This is the one driven wheel of an overhead trolley. It rolls on the lower flange of an I-beam and takes its drive from a pinion beside it. Distances run inboard from the side plate's inner face.

- Wheel axis 40 mm above the track; the flange edge lies at 20 mm.
- Two 6204 bearings (47 mm outside, 14 mm wide each) fill 4.5 to 32.5 mm. The outer rings turn with the wheel, and a bore circlip holds them on the inboard side.
- Pinion: module 2, 21 teeth, 20 degrees, at 64 mm centres, from 1.5 to 14.5 mm.
- A conductor rail begins at 40.8 mm and may lie 2.5 mm nearer.
- Wheel load 2 kN; peak drive 720 N at the tread.
- Three a year. It must be replaceable from an ordinary lathe and gear shop.

At 64 mm centres with a 21-tooth pinion, the wheel needs 43 teeth. I put them on a flange of the wheel itself, 13 mm wide and 90 mm across, which runs beside the beam with 5.5 mm to the flange edge. A separate gear would need its own fastening.

The tread is 80 mm and the tooth roots lie at 81 mm, so the hob can run out over the finished tread. The blank is turned from C45 bar, and tread, bearing seat and circlip groove come in one chucking, so they run true together.

The seat is 46.98 mm, tight because the outer rings turn, with a 3 mm lip behind the bearings. The inboard face ends at 36.5 mm, 4.3 mm short of the conductor rail, and still 1.8 mm short if that lies 2.5 mm nearer. Peak tooth force is 29 N m / 43 mm = 670 N, about 64 MPa at the root, which C45 takes without hardening.

The part in build123d (millimetres):

```python
"""Geared wheel. Z runs outboard along the wheel's axis; the side plate's inner face lies at z = 38.5."""

import math
from build123d import *

LEAD_IN = 0.5
TIGHT = 0.02  # N7 seat of a bearing whose outer ring turns


def polar(radius, angle, centre=(0, 0)):
    return centre[0] + radius * math.cos(math.radians(angle)), centre[1] + radius * math.sin(math.radians(angle))


WHEEL_D = 80
HUB_L = 37
BEARING_D = 47
BEARING_W = 14
BEARING_AT = 6
HUB_LIP_D = 41
AXLE_TIP = 2
BEARING_END = BEARING_AT + 2 * BEARING_W
WHEEL_FACE = AXLE_TIP  # trolley wheels end flush with their axles, clear of the conductor rail on a web 2.5 off the middle (EN 10034)
BORE_CLIP_D = 49.5
BORE_CLIP_T = 1.75
SPUR_MODULE = 2
SPUR_TEETH = 43
PINION_TEETH = 21
SPUR_W = 13
BACKLASH = 0.15
SUBTRACT = Mode.SUBTRACT
STANDING = (Align.CENTER, Align.CENTER, Align.MIN)
SPUR_D, PINION_D = (SPUR_MODULE * (teeth + 2) for teeth in (SPUR_TEETH, PINION_TEETH))
HUB_BORE, WHEEL_BORE = ([(BEARING_D - TIGHT, face, BEARING_END), (HUB_LIP_D, BEARING_END, HUB_L)] for face in (0, WHEEL_FACE))
HUB_GROOVE = (BORE_CLIP_D, BEARING_AT - BORE_CLIP_T - 0.1, BEARING_AT)
GEARED_WHEEL = [(WHEEL_D, WHEEL_FACE, HUB_L - SPUR_W), (SPUR_D, HUB_L - SPUR_W, HUB_L)]


def rod(d, start, end, mode=Mode.ADD):
    run = Vector(end) - Vector(start)
    with Locations(Plane(origin=start, z_dir=run).location):
        Cylinder(d / 2, run.length, align=STANDING, mode=mode)


def disc(d, z0, z1, mode=Mode.ADD, at=(0, 0)):
    rod(d, (*at, min(z0, z1)), (*at, max(z0, z1)), mode)


def spin(points, mode=Mode.ADD):
    """Revolves (diameter, z) points about Z."""
    with BuildSketch(Plane.XZ) as half:
        Polygon(*((d / 2, z) for d, z in points), align=None)
    revolve(half.sketch, Axis.Z, mode=mode)


def contour(steps, inside=False):
    """The (diameter, z) points of a row of steps, with a lead-in at both ends."""
    points = [point for d, z0, z1 in steps for point in ((d, z0), (d, z1))]
    (d0, z0), (d1, z1), ease = points[0], points[-1], 2 * LEAD_IN * (1 if inside else -1)
    return [(d0 + ease, z0), (d0, z0 + LEAD_IN), *points[1:-1], (d1, z1 - LEAD_IN), (d1 + ease, z1)]


def turn(steps, bore=None, grooves=(), recess=None):
    inner = contour(bore, True) if bore else [(0, steps[0][1]), (0, steps[-1][2])]
    spin([*contour(steps), *inner[::-1]])
    for d, z0, z1 in grooves:
        spin([(d, z0), (d + 4, z0), (d + 4, z1), (d, z1)], SUBTRACT)
    if recess:
        disc(*recess, SUBTRACT)


def cut_teeth(module, teeth, z0, z1, root_r=0):
    """20 degree involute gaps; a tooth stands on +X."""
    pitch = module * teeth / 2
    base, root, tip = pitch * math.cos(math.radians(20)), pitch - 1.25 * module, pitch + 1.1 * module

    def roll(r):
        angle = math.acos(base / r)
        return math.degrees(math.tan(angle) - angle)

    def flank(r, side):
        half = 90 / teeth + math.degrees(BACKLASH / 2 / pitch) + roll(max(r, base)) - roll(pitch)
        return polar(r, 180 / teeth + side * half)

    with BuildSketch() as gap:
        with BuildLine():
            for side in (-1, 1):
                ThreePointArc(flank(root, side), flank(pitch, side), flank(tip, side))
            for r in (root, tip):
                Line(flank(r, -1), flank(r, 1))
        make_face()
        if root_r:
            fillet(gap.vertices().sort_by(Axis.X)[:2], root_r)
    with BuildSketch(Plane.XY.offset(z0)) as gaps:
        with PolarLocations(0, teeth):
            add(gap.sketch)
    extrude(gaps.sketch, amount=z1 - z0, dir=(0, 0, 1), mode=SUBTRACT)


with BuildPart() as wheel:
    turn(GEARED_WHEEL, WHEEL_BORE, recess=HUB_GROOVE)
    cut_teeth(SPUR_MODULE, SPUR_TEETH, *GEARED_WHEEL[1][1:])

result = wheel.part
```
